Datum: the ground under the drive axle, x toward the tail, z up, mm.

- Job: the upper skin of a robotic mower. It closes the shell and carries a trim ring, a hatch and the hatch's hinge bracket.
- Shell: its deck lies 7 under the cover's face. The cover's outline on it runs from x -183 to 335 and is 348 wide at x 0. It offers seats for 4.2 mm screws from below at (-132, ±104, 166), (140, ±132, 174) and (283, ±72, 172).
- Drive wheels: 210 diameter, axle at z 105, between y 144 and 176 on each side.
- Trim ring: covers an oval from x -118 to 261, 154 wide; 4 mm pegs at (-108, 0), (-71, ±59), (27, ±68), (137, ±65) and (236, ±40).
- Hinge bracket: top face at z 185.5, with 4.2 mm screws at (162, ±62) and (200, ±62).
- Controls: reached through an oval from x -92 to 240, 106 wide.
- Stop button: hinged on the chassis, 82 wide, front edge at x 268.5 with a low step ahead of it (from x 256.5, top at z 191.5), rear edge at x 295. The cover moves 6 rearward and 1.5 every other way past it.
- Sun, rain, hands. No lifters in the mould. 60,000 a year.

The cover lies in the sun all season, so it is moulded in ASA, 3 mm thick. A shallow dome sheds rain, and it rises into an arch over each wheel, because the wheels reach 210 mm and the dome's sides fall below that.

Clips would need lifters. Six 8.5 mm bosses reach down to the shell's seats instead, and are screwed from below, so no screw shows. Four more bosses end level at 185.5 mm for the hinge bracket.

Nine short sleeves with 3.9 mm holes grip the ring's pegs. Two of these holes also take the gates. They are drilled out afterwards, and the ring hides them.

The oval opening is 5 mm larger all round than the controls need, and its edge lies under the ring. The cut-out for the stop button leaves 2.5 mm at each side and about 4 mm behind, more than the 1.5 mm of play. In front the cover ends under the ring at x 256, 12.5 mm short of the button, so the 6 mm of rearward travel leaves 6.5 mm. The ring reaches on to x 261 and keeps only 1.5 mm, which is what limits the travel. The cover's underside passes over the step with about 2.5 mm to spare. A bevel 5 mm wide finishes the outer edge, where the mould parts.

The model, in CadQuery:

```python
"""Top cover."""

import math
import cadquery as cq

SHELL_PLAY = 1.5
COVER_WALL = 3
DRAFT = 1
PILOT = 3.3
BOSS = 8.5
PEG = 4
PEG_GRIP = 0.1
SPINE = [(-215, 154), (-183, 173), (-153, 186), (-119, 198), (-80, 207), (-30, 211), (40, 212), (120, 210), (200, 204), (257, 197), (300, 191), (335, 186), (380, 179)]
FALL, FALL_Y = 31, 170
ARCH_TOP = [(0, 162), (60, 187), (100, 205.5), (125, 217), (145, 224), (165, 228), (200, 230)]
ARCH_R, ARCH_BLEND = 113, 38
STATIONS = [
    (-183, 0),
    (-177, 48),
    (-162, 94),
    (-143, 130),
    (-123, 152),
    (-99, 164),
    (-75, 170),
    (-40, 173),
    (0, 174),
    (40, 173),
    (75, 171),
    (100, 168),
    (125, 165),
    (169, 158),
    (218, 146),
    (267, 125),
    (307, 92),
    (329, 48),
    (335, 0)]
STEPS = 3  # sections between two stations
COVER_BEVEL, COVER_LIP = 5, 5
RING_OVAL = (-118, 261, 77, 69, 84, 74)
HATCH_OVAL = (-92, 240, 53, 50, 58, 57)
STOP_HALF = 41
STOP_REAR = 296
STOP_BOW = 8
COVER_SCREWS = [(-132, 104), (140, 132), (283, 72)]  # screws in place of clips, which would need lifters
COVER_BOSS = 16  # from the cover's face to the seat
RING_PEGS = (0, 14, 26, 35, 47)  # sections of the oval
BRACKET_SCREWS, BRACKET_Z = [(162, 62), (200, 62)], 185.5


def spline(table):
    """The natural cubic through rows (t, value), as a function of t."""
    t, v = zip(*table)
    h = [b - a for a, b in zip(t, t[1:])]
    lead, rest = [0.0], [0.0]
    for i in range(1, len(h)):
        pivot = 2 * (h[i - 1] + h[i]) - h[i - 1] * lead[-1]
        rest.append((6 * ((v[i + 1] - v[i]) / h[i] - (v[i] - v[i - 1]) / h[i - 1]) - h[i - 1] * rest[-1]) / pivot)
        lead.append(h[i] / pivot)
    bend = [0.0] * len(t)
    for i in range(len(h) - 1, 0, -1):
        bend[i] = rest[i] - lead[i] * bend[i + 1]

    def value(s):
        i = min(max(sum(k <= s for k in t) - 1, 0), len(h) - 1)
        b = (s - t[i]) / h[i]
        a = 1 - b
        return a * v[i] + b * v[i + 1] + ((a ** 3 - a) * bend[i] + (b ** 3 - b) * bend[i + 1]) * h[i] ** 2 / 6
    return value


def run_of(points):
    run = [0]
    for a, b in zip(points, points[1:]):
        run.append(run[-1] + math.dist(a, b))
    return run


def round_the_body(rows, knots, across):
    """Rows that describe one side, as a smooth function that meets its mirror image. across: the columns that are y."""
    flip = lambda row: [-v if k in across else v for k, v in enumerate(row)]
    table = [*((-t, flip(r)) for t, r in zip(knots[:0:-1], rows[:0:-1])), *zip(knots, rows), *((2 * knots[-1] - t, flip(r)) for t, r in zip(knots[-2::-1], rows[-2::-1]))]
    columns = [spline([(t, r[k]) for t, r in table]) for k in range(len(rows[0]))]
    return lambda t: [c(t) for c in columns]


def outward(rail):
    """Level unit vectors that point out of a rail, which runs from nose to tail on the +y side."""
    ways = [cq.Vector(a.y - b.y, b.x - a.x, 0).normalized() for a, b in zip(rail, rail[2:])]
    return [cq.Vector(-1, 0, 0), *ways, cq.Vector(1, 0, 0)]


def shifted(rail, out=0.0, z=None):
    """A rail moved outward; z sets its height, as a function of x and y."""
    points = [p + way * out for p, way in zip(rail, outward(rail))]
    return [cq.Vector(p.x, p.y, p.z if z is None else z(p.x, p.y)) for p in points]


def between(a, b, share):
    return [p + (q - p) * share for p, q in zip(a, b)]


def lofted(bands, knots):
    """The solid inside a set of bands, each lofted through its rails on both sides of the body."""
    def wire(rail):
        ends = [cq.Vector(0, rail[1].y / (knots[1] - knots[0]), 0), cq.Vector(0, -rail[-2].y / (knots[-1] - knots[-2]), 0)]
        return cq.Wire.assembleEdges([cq.Edge.makeSpline(rail, tangents=ends, parameters=list(knots), scale=False)])

    faces = [cq.Solid.makeLoft([wire(r) for r in band], len(band) == 2).Faces()[0] for band in bands]
    faces += [f.mirror("XZ") for f in faces]
    return cq.Solid.makeSolid(cq.Shell.makeShell(faces))


def walled(outer, inner, knots):
    """A wall between outer and inner bands."""
    return lofted([*outer, *inner, [outer[0][0], inner[0][0]], [outer[-1][-1], inner[-1][-1]]], knots)


def oval(sizes, grow=0.0):
    """A rail round a tapering oval: a quarter ellipse, a straight, a quarter ellipse."""
    front, rear, wide, narrow, nose, tail = sizes
    counts = [n * STEPS for n in (7, 6, 5)]
    turns = [[math.pi / 2 * k / n for k in range(n + 1)] for n in counts]
    plan = [(front + nose * (1 - math.cos(t)), math.sin(t)) for t in turns[0]]
    plan += [(front + nose + (rear - tail - front - nose) * k / counts[1], 1) for k in range(1, counts[1])]
    plan += [(rear - tail * (1 - math.sin(t)), math.cos(t)) for t in turns[2]]
    taper = lambda x: wide + (narrow - wide) * ((x - front - nose) / (rear - tail - front - nose)) ** 2
    return shifted([cq.Vector(x, round(y * taper(x), 9), 0) for x, y in plan], grow)


def plan_of(rail):
    """The level outline of a rail."""
    side = cq.Edge.makeSpline(rail, tangents=[cq.Vector(0, 1, 0), cq.Vector(0, -1, 0)], scale=False)
    return cq.Wire.assembleEdges([side, side.mirror("XZ")])


def both_sides(points):
    return [*points, *((p[0], -p[1], *p[2:]) for p in points if p[1])]


def post(x, y, root, tip, d, draft=DRAFT):
    """An upright round of diameter d at its tip, which grows by the draft toward its root."""
    length = root - tip
    return cq.Solid.makeCone(d / 2, d / 2 + length * math.tan(math.radians(draft)), length, cq.Vector(x, y, tip))


def bore(x, y, z0, z1, d):
    return cq.Solid.makeCylinder(d / 2, z1 - z0, cq.Vector(x, y, z0))


def pilot(x, y, mouth, depth, d):
    """A cored hole for a thread-forming screw; it narrows from its mouth."""
    r = (d + 0.1) / 2
    return cq.Solid.makeCone(r, r - depth * math.tan(math.radians(0.55)), depth, cq.Vector(x, y, mouth))


spine = spline(SPINE)
arch_top = spline(ARCH_TOP)


def cover_z(x, y):
    dome = spine(x) - FALL * (y / FALL_Y) ** 2
    arch = arch_top(abs(y)) - x ** 2 / (2 * ARCH_R) - x ** 4 / (8 * ARCH_R ** 3)
    overlap = max(1 - abs(dome - arch) / ARCH_BLEND, 0)
    return max(dome, arch) + ARCH_BLEND * overlap ** 3 / 6


def normal_of(height, x, y):
    return cq.Vector(height(x - 0.5, y) - height(x + 0.5, y), height(x, y - 0.5) - height(x, y + 0.5), 1).normalized()


def under_cover(depth):
    return lambda x, y: cover_z(x, y) - depth / normal_of(cover_z, x, y).z


def up_to(solid, x, y, height):
    """What lies of a boss under the surface at (x, y)."""
    surface = cq.Plane(origin=(x, y, height(x, y)), normal=normal_of(height, x, y))
    return solid.cut(cq.Workplane(surface).rect(200, 200).extrude(100).val())


STATION_KNOTS = run_of(STATIONS)
KNOTS = [a + (b - a) * k / STEPS for a, b in zip(STATION_KNOTS, STATION_KNOTS[1:]) for k in range(STEPS)] + STATION_KNOTS[-1:]
SECTIONS = [[round(v, 9) for v in row] for row in map(round_the_body(STATIONS, STATION_KNOTS, (1,)), KNOTS)]
COVER_EDGE = [cq.Vector(x, y, 0) for x, y in SECTIONS]


def sheet_of(edge, hole, height, count=10):
    return [shifted(between(edge, hole, k / count), z=height) for k in range(count + 1)]


def stop_prism(grow, front, root, tip):
    """The stop button's outline, drawn upright: straight sides and a bowed rear edge, which stands 1 further off."""
    half, rear = STOP_HALF + grow, STOP_REAR + grow + 1
    corner = rear - STOP_BOW
    return (
        cq.Workplane("XY", origin=(0, 0, root))
        .moveTo(corner, -half)
        .threePointArc((rear, 0), (corner, half))
        .lineTo(front, half)
        .lineTo(front, -half)
        .close()
        .extrude(tip - root)
    )


def cover_bands(depth):
    """The cover's face, or a surface that lies depth under it: lip, bevel and sheet."""
    share = depth / COVER_WALL
    lip = shifted(COVER_EDGE, -0.1 - 2 * share, z=under_cover(3.2 + (COVER_LIP - 3.2) * share))
    sheet = sheet_of(shifted(COVER_EDGE, -COVER_BEVEL - share), oval(HATCH_OVAL, 5), under_cover(depth))
    return [[lip, sheet[0]], sheet]


def cover_seat(x, y):
    return round(cover_z(x, y)) - COVER_BOSS


def peg_seat(x, y):
    return round(cover_z(x, y)) - 6


def ring_pegs():
    middle = between(oval(HATCH_OVAL, 4), oval(RING_OVAL), 0.55)
    return both_sides([(round(middle[k].x), round(middle[k].y)) for k in RING_PEGS])


in_sheet = under_cover(COVER_WALL / 2)
cover = cq.Workplane(obj=walled(cover_bands(0), cover_bands(COVER_WALL), KNOTS))
ring = cq.Workplane("XY").add(plan_of(oval(RING_OVAL, -5))).toPending().extrude(240)
cover = cover.cut(stop_prism(SHELL_PLAY + 1, 225, 170, 230).cut(ring), clean=False)

# Screw bosses and the sleeves for the ring's pegs
seats = [(x, y, cover_seat(x, y), 12.5) for x, y in both_sides(COVER_SCREWS)]
seats += [(x, y, BRACKET_Z, under_cover(COVER_WALL)(x, y) - BRACKET_Z) for x, y in both_sides(BRACKET_SCREWS)]
bosses = [up_to(post(x, y, 230, z, BOSS), x, y, in_sheet) for x, y, z, _ in seats]
sleeves = [up_to(post(x, y, 230, peg_seat(x, y), PEG + 3.5), x, y, in_sheet) for x, y in ring_pegs()]
pilots = [pilot(x, y, z, deep, PILOT) for x, y, z, deep in seats]
bores = [bore(x, y, 150, 230, PEG - PEG_GRIP) for x, y in ring_pegs()]
cover = (
    cover
    .union(cq.Workplane("XY").newObject(bosses), clean=False)
    .union(cq.Workplane("XY").newObject(sleeves), clean=False)
    .cut(cq.Workplane("XY").newObject(pilots), clean=False)
    .cut(cq.Workplane("XY").newObject(bores), clean=False)
)

result = cover
```
